- Links two guide blocks inside a beam to a carriage plate outside it. One design serves two carriages; one of them is also pulled by the belt.
- Datum: the blocks' mounting face, at the carriage's centre; x along the beam, z up.
- Blocks: M4 threads at x = ±20 and ±46, z = ±13.
- The beam's mouth is 56 mm high, its front face 19.5 mm ahead. A fixed cover, 35 mm high, closes the middle of the mouth there.
- The carriage plate sits 23.5 mm ahead: M4 at x = ±38, z = ±23; 4 mm dowels at (55, 23) and (−55, −23).
- The belt's toothed face runs 8 mm ahead, on z = 0. Its ends lie in a pad of 110 × 17 × 5.5 mm, under a clamp plate with M4 screws at x = ±9 and ±59, z = ±12.
- Belt pull: 450 N peak. End stops: 8.5 J in 12 mm.
- 240 a year.

The cover blocks the direct way out, so the part is a channel: a base on the guide blocks and two ears that pass above and below the cover. I mill it from a 6061-T6 block, 130 × 54 × 23.5 mm, working from two sides.

The 54 mm height leaves 1 mm to the beam's mouth on each side. The 37 mm slot leaves 1 mm to the cover and makes each ear 8.5 mm thick, enough for M4 threads and 4 mm dowels in its end.

The base is 5.5 mm thick. The belt pad is as thick, yet its teeth must lie 8 mm ahead, so it sits in a pocket 3 mm deep. The pocket's ends take the belt's pull directly, and the screws only clamp.

The end stops push with about 8.5/0.012 = 710 N on average, into the solid ends of base and ears. Both carriages get the same part; on one, the pocket stays empty.

The model, in CadQuery:

```python
"""Slider."""

import cadquery as cq

SIDES = (-1, 1)


def corners(a, b):
    return [(i * a, j * b) for i in SIDES for j in SIDES]


PITCH = {3: 0.5, 4: 0.7, 5: 0.8, 6: 1, 16: 2}
CLEARANCE = {3: 3.4, 4: 4.5, 5: 5.5, 6: 6.6}  # ISO 273
DOWEL_LONG = 10
TIGHT = 3.98
DRILL_POINT = 0.3  # of the diameter, at 118 degrees
HG15 = dict(w=15, h=15, pitch=60, m=4, grip=9.7, block=34, long=61.4, top=28, across=26, along=26, deep=5)
WEB_Y = 47.5
X_BLOCK_GAP = 33
SLIDER, SLIDER_BASE, SLIDER_SLOT, EAR_OUT = (130, 54), 5.5, 37, 4
SLIDER_DEEP = WEB_Y - HG15["top"] + EAR_OUT
SLIDER_SCREWS = [(s * X_BLOCK_GAP + x, z) for s in SIDES for x, z in corners(HG15["across"] / 2, HG15["along"] / 2)]
CLAMP_PAD, PAD_SUNK, PAD_R = (110, 17, 5.5), 3, 3.5
X_CLAMP_HOLES = corners(9, 12) + corners(59, 12)
SADDLE_SCREWS = corners(38, 23)
SLIDER_PINS = [(s * 55, s * 23) for s in SIDES]


def drilled(d, deep):
    """Half the outline of a blind hole that ends in the drill's point."""
    return [(d / 2, deep), (0, deep + DRILL_POINT * d)]


def blind_thread(m, deep):
    pitch = PITCH[m]
    core = m - pitch
    return [(0, 0), (m / 2, 0), (m / 2, deep), (core / 2, deep)] + drilled(core, deep + 3 * pitch)


def dowel_hole(d):
    return [(0, 0), (d / 2, 0)] + drilled(d, DOWEL_LONG / 2 + 1)


def cut_from_front(body, outline, places):
    """Turn the outline about y and sink it into the ears at each place."""
    tool = cq.Workplane("XY").polyline(outline).close().revolve(360, (0, 0), (0, 1))
    for x, z in places:
        body = body.cut(tool.translate((x, -SLIDER_DEEP, z)))
    return body


def make_slider():
    # Its two ears pass the beam's cover; the belt runs between them
    ear = (SLIDER[1] - SLIDER_SLOT) / 2
    body = (
        cq.Workplane("YZ")
        .moveTo(0, -SLIDER[1] / 2)
        .vLine(SLIDER[1])
        .hLine(-SLIDER_DEEP)
        .vLine(-ear)
        .hLine(SLIDER_DEEP - SLIDER_BASE)
        .vLine(-SLIDER_SLOT)
        .hLine(SLIDER_BASE - SLIDER_DEEP)
        .vLine(-ear)
        .close()
        .extrude(SLIDER[0] / 2, both=True)
    )
    body = body.cut(cq.Workplane("XZ").pushPoints(SLIDER_SCREWS).circle(CLEARANCE[4] / 2).extrude(SLIDER_BASE))
    pad = (
        cq.Workplane("XY")
        .box(CLAMP_PAD[0] + 0.1, PAD_SUNK, CLAMP_PAD[1] + 0.1, centered=(True, False, True))
        .edges("|Y")
        .fillet(PAD_R)
        .translate((0, -SLIDER_BASE, 0))
    )
    body = body.cut(pad)
    body = body.cut(cq.Workplane("XZ").pushPoints(X_CLAMP_HOLES).circle(4 / 2).extrude(SLIDER_BASE))
    body = cut_from_front(body, blind_thread(4, 12), SADDLE_SCREWS)
    return cut_from_front(body, dowel_hole(TIGHT), SLIDER_PINS)


result = make_slider()
```
